Please design the motor-side piece of a plug-in shaft coupling. It grips the motor shaft and enters a sprung socket blind as the motor is bolted on.

Take the datum plane 1.5 mm outside the socket's mouth, positive inward. There the socket's profile has six lobes of 1.85 mm radius on a 12.2 mm circle, 60 degrees apart, with flats 11.8 mm across. It narrows 6 degrees a side and ends at +5.8, where another part may arrive. The groove tips are relieved by 0.08 mm. Seating must happen on the lobe flanks only, and may vary by 0.2 mm along the axis. Nothing turns the lobes into line: the fitter sets them to within 10 degrees of the grooves before the motor is bolted down.

The shaft is 9 mm, g6 or h7, plain for 14 mm, without a keyway. Torque is 1.75 Nm in both directions, speed 15,000 rpm, and the socket presses back with 7 to 14 N. It runs dry. You have 23 mm of swept diameter and 9 mm behind the datum. The yearly need is 1,500, and the grip is set before the motor goes on.

Two jobs share one short piece: a clamp behind the datum and a tapered nose ahead of it. Each lobe takes 1,750 / 6.1 / 6 = 48 N.

The nose copies the socket's lobes, but its flats are 11.6 mm across, so they clear by 0.1 mm and the flanks seat alone. It is 5.3 mm long, 0.5 mm short of the socket's end. Over the 9 mm bore its flats leave 1.3 mm of wall at the foot and 0.7 mm at the tip, before the 0.35 mm lead-in chamfer.

The piece is turned from 7075-T6 bar and the lobes are milled; the flutes' 0.8 mm radius admits a 1.5 mm cutter. Two slits free a jaw in the 6.9 mm collar, and one M2 × 6 screw pulls it in with 1,500 N, good for 2.7 Nm at a friction coefficient of 0.2. The cross slit leaves 1.5 mm of solid collar behind the lobes, which keeps most of the jaw's bending away from them.

CAD program (FreeCAD, mm):

```python
"""Plug hub. Z = 0 is the collar's end face; the brief's datum lies at Z = COLLAR_L, and +Z points into the socket."""

import math

import FreeCAD as App
import Part
from FreeCAD import Vector

HUB_D = 20
BORE = 9  # ISO 286 H7, for a g6 or h7 shaft
EDGE, BORE_EDGE = 0.2, 0.1  # chamfers
COLLAR_L = 6.9
PLUG_JAW = 4.7
SLIT = 0.7
HINGE, SAW_D = 1.5, 16  # the lengthwise slit runs out in the far wall and leaves a hinge
SCREW_OFF, SCREW_Z = 7.6, 2.6  # screw axis from the shaft axis and from the end face
HEAD_SEAT = 2  # counterbore floor from the middle of the slit
CBORE_D = 4.2  # takes a knurled head at its largest, 3.98, and breaks out above a lip 0.1 thick and 0.4 high
CLEAR_D = 2.4  # ISO 273 medium
SCREW_D = 2
LOBES, LOBE_CIRCLE, LOBE_R = 6, 12.2, 1.85
NOSE_L, TAPER, LEAD_IN, FLUTE_R = 5.3, 6, 0.35, 0.8
NOSE_AF = 11.6
X, Y, Z = Vector(1, 0, 0), Vector(0, 1, 0), Vector(0, 0, 1)


def lobed_outline(across_flats, z, inset):
    """The lobed hexagon at height z, drawn in by inset all round."""
    flat = across_flats / 2
    half = math.pi / LOBES
    lobe_r, flute_r = LOBE_R - inset, FLUTE_R + inset

    # one flat, square to +X, and the lobe that follows it
    out = Vector(math.cos(half), math.sin(half), 0)
    lobe = out * (LOBE_CIRCLE / 2) + Z * z
    flute_x = flat + FLUTE_R
    reach = math.sqrt((LOBE_R + FLUTE_R) ** 2 - (flute_x - lobe.x) ** 2)
    flute = Vector(flute_x, lobe.y - reach, z)
    to_flute = (flute - lobe).normalize()

    flat_end = Vector(flat - inset, flute.y, z)
    flute_mid = flute + (-X - to_flute).normalize() * flute_r
    joint = lobe + to_flute * lobe_r
    tip = lobe + out * lobe_r
    start = [Vector(p.x, -p.y, p.z) for p in (joint, flute_mid, flat_end)]
    next_joint = App.Rotation(Z, 360 / LOBES).multVec(start[0])
    points = start + [flat_end, flute_mid, joint, tip, next_joint]

    edges = []
    for i in range(LOBES):
        turn = App.Rotation(Z, (i + 0.5) * 360 / LOBES)
        p = [turn.multVec(point) for point in points]
        edges += [
            Part.Arc(p[0], p[1], p[2]).toShape(),
            Part.LineSegment(p[2], p[3]).toShape(),
            Part.Arc(p[3], p[4], p[5]).toShape(),
            Part.Arc(p[5], p[6], p[7]).toShape(),
        ]
    return Part.Wire(edges)


def lobed_taper(across_flats, foot_z, height):
    """Round lobes on the corners of a hexagon, blended into its flats and tapered."""
    inset = height * math.tan(math.radians(TAPER))
    foot = lobed_outline(across_flats, foot_z, 0)
    top = lobed_outline(across_flats, foot_z + height, inset)
    return Part.makeLoft([foot, top], True, True)


def saw_stop(jaw):
    """Y of the saw's axis at the end of the lengthwise slit."""
    depth = jaw + SLIT / 2
    return HUB_D / 2 - HINGE - math.sqrt(depth * (SAW_D - depth))


def screw_seat():
    """Where the screw's head bears."""
    return Vector(-HEAD_SEAT, -SCREW_OFF, SCREW_Z)


def clamp_collar(length, jaw):
    """A collar with a half-round jaw on +X, which the screw draws onto the shaft."""
    slit_floor = jaw + SLIT / 2
    saw_y, saw_z = saw_stop(jaw), slit_floor - SAW_D / 2

    collar = Part.makeCylinder(HUB_D / 2, length)
    collar = collar.cut(Part.makeCylinder(BORE / 2, length))
    collar = collar.makeChamfer(EDGE, [e for e in collar.Edges if e.CenterOfMass.z < 1e-4])

    # lengthwise slit
    corner = Vector(-SLIT / 2, saw_y - HUB_D, saw_z - SAW_D / 2)
    collar = collar.cut(Part.makeBox(SLIT, HUB_D, SAW_D, corner))
    collar = collar.cut(Part.makeCylinder(SAW_D / 2, SLIT, Vector(-SLIT / 2, saw_y, saw_z), X))

    # cross slit
    collar = collar.cut(Part.makeBox(HUB_D, 2 * HUB_D, SLIT, Vector(0, -HUB_D, jaw)))

    # round corner where the slits meet
    collar = collar.cut(Part.makeCylinder(SLIT / 2, HUB_D, Vector(0, 0, slit_floor), -Y))

    seat = screw_seat()
    collar = collar.cut(Part.makeCylinder(CBORE_D / 2, HUB_D, seat, -X))
    collar = collar.cut(Part.makeCylinder(CLEAR_D / 2, HEAD_SEAT, seat, X))
    collar = collar.cut(Part.makeCylinder(SCREW_D / 2, HUB_D, seat, X))  # ISO 261 M2, tapped through the jaw
    return collar.removeSplitter()


top_z = COLLAR_L + NOSE_L
nose = lobed_taper(NOSE_AF, COLLAR_L, NOSE_L)
nose = nose.makeChamfer(LEAD_IN, [e for e in nose.Edges if e.CenterOfMass.z > top_z - 1e-4])
nose = nose.cut(Part.makeCylinder(BORE / 2, NOSE_L, Vector(0, 0, COLLAR_L)))
nose = nose.cut(Part.makeCone(BORE / 2, BORE / 2 + BORE_EDGE, BORE_EDGE, Vector(0, 0, top_z - BORE_EDGE)))

result = clamp_collar(COLLAR_L, PLUG_JAW).fuse(nose).removeSplitter()
Part.show(result)
```
